Housing for a wet electrolytic capacitor. It holds a wound roll and is closed over an insulating cover after filling. 100,000 a year.

Heights are from the inside floor, where the roll stands; radii from the axis.

- Outside diameter 76.2 mm, to suit a film and a ring clamp.
- The base may reach 5 mm below the floor face and must be flat.
- Roll: 60.7 mm across, on a paper core of 10 mm bore with 1 mm coned mouths. The can must centre the core's lower end tightly.
- Cover: 73.8 mm across, underside at 131.2, lower edge chamfered 2.2 mm at 45°. It must be held both ways.
- The cover's outer flange has a flat top at 139.0, radius 35.4 to 36.0.
- Rubber gasket: radius 31.5 to 34.9, 3 mm thick, top at 138.6, to be squeezed 20 to 35%.
- Pressure: 1.5 bar in service, 9 bar once before venting.
- Glycol electrolyte, −40 to 105 °C.

The can needs a stiff floor, a thin wall that can be rolled, and a centring pin. Cold extrusion from a soft slug of aluminium 3003 gives all three in one piece, and hardens the metal to about H14.

- **Wall 1 mm:** 0.9 MPa × 37.1 / 1 = 33 MPa.
- **Floor 3 mm:** between 103 and 172 MPa at 9 bar, depending on how firmly the wall holds its edge. Yield is about 145 MPa, so it may yield locally as the vent opens. At 2 mm it would yield in either case.
- **Pin 10.1 mm, 14 mm high:** 0.1 mm tight in the core. Its 0.8 mm root radius clears the coned mouth, and the rounded tip leads in.
- **Bead 1.8 mm deep:** its 45° flank carries the cover's chamfer.
- **Curl:** it turns 5 mm inward and 2.2 mm down. The edge sinks 0.8 mm into the gasket (27%) just as the curl meets the flange.
- **Rim edges:** broken 0.15 mm, so that they don't cut the rubber.

CAD program (OpenSCAD, mm):

```openscad
// Can. As closed: the cover is held between the bead's 45 degree flank and the curl, whose edge bites the gasket.
// Heights here are from the can's underside, 3 mm below the inside floor.

$fn = 180;

CAN_D = 76.2;
CAN_H = 143;
CAN_T = 1;
FLOOR_T = 3;  // the thick floor stays flat under the roll, and holds until the vent opens
FLOOR_CORNER = 3;
FLOOR_FILLET = 5;
PIN_D = 10.1;  // tight in the core
PIN_H = 14;
PIN_ROOT = 0.8;
PIN_CORNER = 4;
// ledge for the cover
BEAD_DEPTH = 1.8;
BEAD_LAND = 2;
BEAD_RUN_OUT = 6.5;
BEAD_CORNER = 1.8;
// holds to over 12 bar, so the vent opens first
CURL_W = 5;
CURL_DROP = 2.2;
CURL_R = 1.9;
RIM_EDGE = 0.15;  // the trimmed rim is deburred, so that it can't cut the gasket
COVER_SUNK = 0.8;  // below the can's rim
COVER_T = 8;
COVER_PLAY = 0.2;
COVER_CHAMFER = 2.2;
CAN_R = CAN_D / 2;

chamfer_top = CAN_H - COVER_SUNK - COVER_T + COVER_CHAMFER;
bead_top = chamfer_top + COVER_PLAY - CAN_T * tan(45 / 2);
land_top = bead_top - BEAD_DEPTH;

function heading(p, q) = atan2(q[1] - p[1], q[0] - p[0]);
function reverse(list) = [for (i = [len(list) - 1 : -1 : 0]) list[i]];

// The arcs at the inner corners of a line through [u, v, corner radius] points,
// moved to the left of the line by inset.
function rounded(corners, inset = 0) = [
    for (i = [1 : len(corners) - 2])
        let (
            p = corners[i],
            r = p[2],
            start = heading(corners[i - 1], p),
            turn = (heading(p, corners[i + 1]) - start + 540) % 360 - 180,
            side = sign(turn),
            back = r * tan(abs(turn) / 2),
            centre = [p[0] - back * cos(start) - side * r * sin(start),
                      p[1] - back * sin(start) + side * r * cos(start)],
            steps = ceil(abs(turn) / 5)
        )
        for (k = [0 : steps])
            let (a = start + turn * k / steps)
            centre + (side * r - inset) * [sin(a), -cos(a)]
];

// The outside of the wall, from the bead up to the edge of the curl.
wall = [
    [CAN_R, land_top - BEAD_LAND - BEAD_RUN_OUT, BEAD_CORNER],
    [CAN_R - BEAD_DEPTH, land_top - BEAD_LAND, BEAD_CORNER],
    [CAN_R - BEAD_DEPTH, land_top, BEAD_CORNER],
    [CAN_R, bead_top, BEAD_CORNER],
    [CAN_R, CAN_H, CURL_R],
    [CAN_R - CURL_W, CAN_H, CURL_R],
    [CAN_R - CURL_W, CAN_H - CURL_DROP, 0]
];

module can_section() {
    bore = CAN_R - CAN_T;
    pin_top = FLOOR_T + PIN_H;
    curl_in = CAN_R - CURL_W;
    curl_end = CAN_H - CURL_DROP;

    polygon(concat(
        [[0, 0]],
        rounded(concat([[0, 0, 0], [CAN_R, 0, FLOOR_CORNER]], wall)),
        // deburred edge of the curl
        [
            [curl_in, curl_end + RIM_EDGE],
            [curl_in + RIM_EDGE, curl_end],
            [curl_in + CAN_T - RIM_EDGE, curl_end],
            [curl_in + CAN_T, curl_end + RIM_EDGE]
        ],
        reverse(rounded(concat([[CAN_R, CAN_H / 2, 0]], wall), CAN_T)),
        // floor and pin
        rounded([
            [bore, CAN_H / 2, 0],
            [bore, FLOOR_T, FLOOR_FILLET],
            [PIN_D / 2, FLOOR_T, PIN_ROOT],
            [PIN_D / 2, pin_top, PIN_CORNER],
            [0, pin_top, 0]
        ]),
        [[0, pin_top]]
    ));
}

rotate_extrude() can_section();
```
